On a small robot arm the wrist bends about a cross axis, driven by a toothed belt on the right. One part is to be both the driven pulley and the right-hand journal. Distances are measured along the bend axis from the wrist's middle plane.

- Wrist body: flat face at 25 mm in a 25.2 mm recess, with three M3 threads on an 18.5 mm circle.
- Bearing: 25 × 32 × 4 mm, from 27.7 to 31.7 mm; the forearm's fixed side also ends at 31.7 mm.
- Belt: 3 mm pitch GT profile, 6 mm wide, centred at 35.6 mm. The motor's pulley has 16 teeth and flanges; the reduction is 2.5.
- The cover's inside is at 42 mm.
- Torque: 2 N m at peak, in both directions.
- Bearing and pulley are pressed in together, and must come out again for repair.
- Dry interior, 100 a year.

A reduction of 2.5 from 16 teeth asks for 40. Toothed aluminium bar of that profile is on sale, so I saw it to length and turn the rest, which saves cutting teeth.

The journal is 25.01 mm, a light press in the bearing. A 27 mm shoulder, 0.5 mm long, bears on the inner ring and holds the teeth off the forearm. The toothed rim runs from 32.2 to 39 mm, 0.8 mm wider than the belt, and stays 3 mm inside the cover. It needs no flanges, since the motor's pulley has them.

A 29 mm recess takes the screw heads out of the way and lightens the rim. Under it an 8.7 mm web carries three countersunk M3 screws. Their cones centre them, and at 2 N m each carries 2 / (3 × 0.00925) = 72 N sideways.

Between them lie three M3 jacking threads, which draw the journal out of the wrist's side.

The model, in build123d:

```python
"""Wrist pulley."""

import math
from collections import namedtuple
from functools import cache
from build123d import *

def polar(r, angle, centre=(0, 0)):
    return centre[0] + r * math.cos(math.radians(angle)), centre[1] + r * math.sin(math.radians(angle))


def circle_of(d, count, first=0, centre=(0, 0)):
    """A bolt circle."""
    return [polar(d / 2, first + 360 * k / count, centre) for k in range(count)]


def lapped(pitch, small, large, centres):
    """Length of a belt round two pulleys, from their teeth and their distance."""
    r1, r2 = small * pitch / math.tau, large * pitch / math.tau
    a = math.asin((r2 - r1) / centres)
    return 2 * centres * math.cos(a) + r1 * (math.pi - 2 * a) + r2 * (math.pi + 2 * a)


class Belt(namedtuple("Belt", "pitch width teeth small large")):
    """An endless belt with GT teeth, and the teeth of its two pulleys."""

    @property
    def centres(self):
        c = self.pitch * self.teeth / 3
        for _ in range(30):
            c += (self.pitch * self.teeth - lapped(self.pitch, self.small, self.large, c)) / 2
        return c


Bearing = namedtuple("Bearing", "bore od width")
B6705 = Bearing(25, 32, 4)
GT = {3: (0.381, 0.89), 5: (0.572, 1.31)}  # pitch: the belt's land inside and its back outside the pitch line
GT_GROOVE = {3: (1.15, 0.85, 0.3), 5: (1.97, 1.5, 0.5)}  # 3MGT and 5MGT: depth, radius of the floor, radius of the tips
BEND_BELT = Belt(3, 6, 65, 16, 40)
CLEAR = {2.5: 2.9, 3: 3.4, 4: 4.5}  # clearance holes
LEAD_IN = 0.4
GRIP = 0.01  # k6: what the journal is over the bearing's bore; it comes out by the jacking threads
PIVOT_SEAT, PIVOT_BEARING, PIVOT_HEADS, PIVOT_TEETH = 25, 27.7, 33.7, (32.2, 39)  # places across the wrist
PIVOT_BORE = 9
PIVOT_SHOULDER = 27
PIVOT_SCREWS = circle_of(18.5, 3, 60)
PIVOT_JACKS = circle_of(18.5, 3)
ADD, CUT, KEEP = Mode.ADD, Mode.SUBTRACT, Mode.INTERSECT
WAY = {"x": (1, 0, 0), "y": (0, 1, 0), "z": (0, 0, 1)}


def plane(axis, at):
    """The sketch plane square to an axis: its coordinates are (y, z), (x, z) or (x, y)."""
    return {"x": Plane.YZ.offset(at), "y": Plane.XZ.offset(-at), "z": Plane.XY.offset(at)}[axis]


def pad(sketch, axis, a, b, mode=ADD):
    """Extrudes a sketch along an axis, from a to b."""
    extrude(plane(axis, min(a, b)) * sketch, amount=abs(b - a), dir=WAY[axis], mode=mode)


def bosses(spots, d, axis, a, b, mode=ADD):
    with BuildSketch() as rounds:
        with Locations(*spots):
            Circle(d / 2)
    pad(rounds.sketch, axis, a, b, mode)


def holes(spots, d, axis, a, b):
    bosses(spots, d, axis, a, b, CUT)


def outline(points, radius=0):
    with BuildSketch() as shape:
        with BuildLine():
            Polyline(*points, close=True)
        make_face()
        if radius:
            fillet(shape.vertices(), radius)
    return shape.sketch


def turned(profile, axis="z", at=(0, 0), mode=ADD):
    """Revolves a profile of (diameter, place along the axis) about an axis through the point at."""
    frame = {"x": Plane((0, *at), x_dir=(0, 1, 0), z_dir=(0, 0, -1)), "y": Plane((at[0], 0, at[1]), x_dir=(1, 0, 0), z_dir=(0, 0, 1)), "z": Plane((*at, 0), x_dir=(1, 0, 0), z_dir=(0, -1, 0))}[axis]
    revolve(frame * outline([(d / 2, s) for d, s in profile]), Axis(frame.origin, WAY[axis]), mode=mode)


def countersinks(spots, d, axis, face, way, depth):
    cone = (2.24 * d - CLEAR[d]) / 2
    for spot in spots:
        turned([(0, face), (2.24 * d, face), (CLEAR[d], face - way * cone), (CLEAR[d], face - way * depth), (0, face - way * depth)], axis, spot, CUT)


def flank(bands, side):
    """The outline of bands (diameter, from, to) with lead-ins on their edges; side is 1 for an outside and -1 for a bore."""
    points = []
    for k, (d, z0, z1) in enumerate(bands):
        before, after = (side * (d - bands[i][0]) > 1.5 if 0 <= i < len(bands) else True for i in (k - 1, k + 1))
        c = LEAD_IN * (z1 - z0 > 1.1)
        points += [(d - side * 2 * c, z0), (d, z0 + c)] if before and c else [(d, z0)]
        points += [(d, z1 - c), (d - side * 2 * c, z1)] if after and c else [(d, z1)]
    return points


def rim_d(pitch, teeth):
    return pitch * teeth / math.pi - 2 * GT[pitch][0]


def pulley_arcs(pitch, teeth):
    """The outline of a GT pulley as arcs through three points: tip round, groove, tip round and land, with a groove on +x."""
    (depth, floor, tip), rim = GT_GROOVE[pitch], rim_d(pitch, teeth) / 2
    low, high = rim - depth + floor, rim - tip
    half = math.degrees(math.acos((low ** 2 + high ** 2 - (floor + tip) ** 2) / (2 * low * high)))
    centre, edge = Vector(polar(high, half)), Vector(polar(rim, half))
    side = Vector(low, 0) + (centre - Vector(low, 0)) * floor / (floor + tip)
    crown = centre + (edge + side - centre * 2).normalized() * tip
    rise = [(p.X, p.Y) for p in (side, crown, edge)]
    fall = [(x, -y) for x, y in rise[::-1]]
    tooth = [fall, [fall[2], (rim - depth, 0), rise[0]], rise, [rise[2], polar(rim, 180 / teeth), polar(rim, 360 / teeth - half)]]
    return [[polar(y, a + 90, polar(x, a)) for x, y in arc] for a in (360 * k / teeth for k in range(teeth)) for arc in tooth]


@cache
def toothed(pitch, teeth):
    with BuildSketch() as wheel:
        add(Face(Wire([Edge.make_three_point_arc(*arc) for arc in pulley_arcs(pitch, teeth)])))
    return wheel.sketch


def pulley_body(outside, bore, b):
    """The large pulley of a belt, turned from toothed bar: the last band is its rim."""
    d, z0, z1 = outside[-1]
    pad(toothed(b.pitch, b.large), "z", outside[0][1], z1)
    turned([p for p in flank(outside, 1) if p[0] < d - 1] + [(d + 1, z0), (d + 1, z1)] + flank(bore, -1)[::-1], mode=KEEP)


PIVOT_OUT = PIVOT_BEARING + B6705.width
WRIST_PULLEY = ([(B6705.bore + GRIP, PIVOT_SEAT, PIVOT_OUT), (PIVOT_SHOULDER, PIVOT_OUT, PIVOT_TEETH[0]), (rim_d(3, BEND_BELT.large), *PIVOT_TEETH)],
                [(PIVOT_BORE, PIVOT_SEAT, PIVOT_HEADS), (29, PIVOT_HEADS, PIVOT_TEETH[1])])

with BuildPart() as pulley:
    pulley_body(*WRIST_PULLEY, BEND_BELT)
    countersinks(PIVOT_SCREWS, 3, "z", PIVOT_HEADS, 1, PIVOT_HEADS - PIVOT_SEAT)
    holes(PIVOT_JACKS, 3, "z", PIVOT_SEAT, PIVOT_HEADS)  # M3, for jacking screws

result = pulley.part
```
